Ties the corners of a cemented ABS sheet box together and takes the screws of its floor and its removable lid.

- Stands in an inside corner between two walls at right angles, and is joined to both.
- Floor's top to lid's underside: 95 mm.
- One M3 screw enters from below and one from above, both on a line 5 mm from each wall. Each reaches 5 mm past its plate.
- The lid comes off for every service, so the upper thread is used often.
- If someone lifts the loaded rover by its lid, each post carries 33 N.
- Indoor bench assembly with hand tools.
- Yearly need: 80.

The walls are ABS, so a post of the same plastic can be solvent-cemented to them. Square bar, sawn to 95 mm, needs no further shaping. The screw line lies 5 mm from both walls, which makes 10 mm bar the natural choice, because the hole then sits on its axis.

A thread cut in ABS would wear out under repeated service. Each end is drilled 4 mm for a heat-set brass M3 insert, 5 mm long. The hole goes 7 mm deep, which leaves room below the insert for displaced plastic. Around it 3 mm of wall remains.

Two faces of 10 x 95 mm carry the cement, 1,900 mm² in all. A 33 N lift is under 0.02 MPa there, so the joint is never the limit.

CAD program (OpenSCAD, mm):

```openscad
// Corner post.

$fn = 96;

WALL_H = 95;
POST_W = 10;
INSERT_D = 4;
INSERT_HOLE_DEPTH = 7;
eps = 0.01;

// A blind hole with its 118 degree point, down from z = 0.
module drilled(d, depth) {
    rotate_extrude()
        polygon([
            [0, eps],
            [0, -depth - d / 2 / tan(59)],
            [d / 2, -depth],
            [d / 2, eps]
        ]);
}

difference() {
    translate([-POST_W / 2, -POST_W / 2, 0])
        cube([POST_W, POST_W, WALL_H]);

    translate([0, 0, WALL_H])
        drilled(INSERT_D, INSERT_HOLE_DEPTH);
    rotate([180, 0, 0])
        drilled(INSERT_D, INSERT_HOLE_DEPTH);
}
```
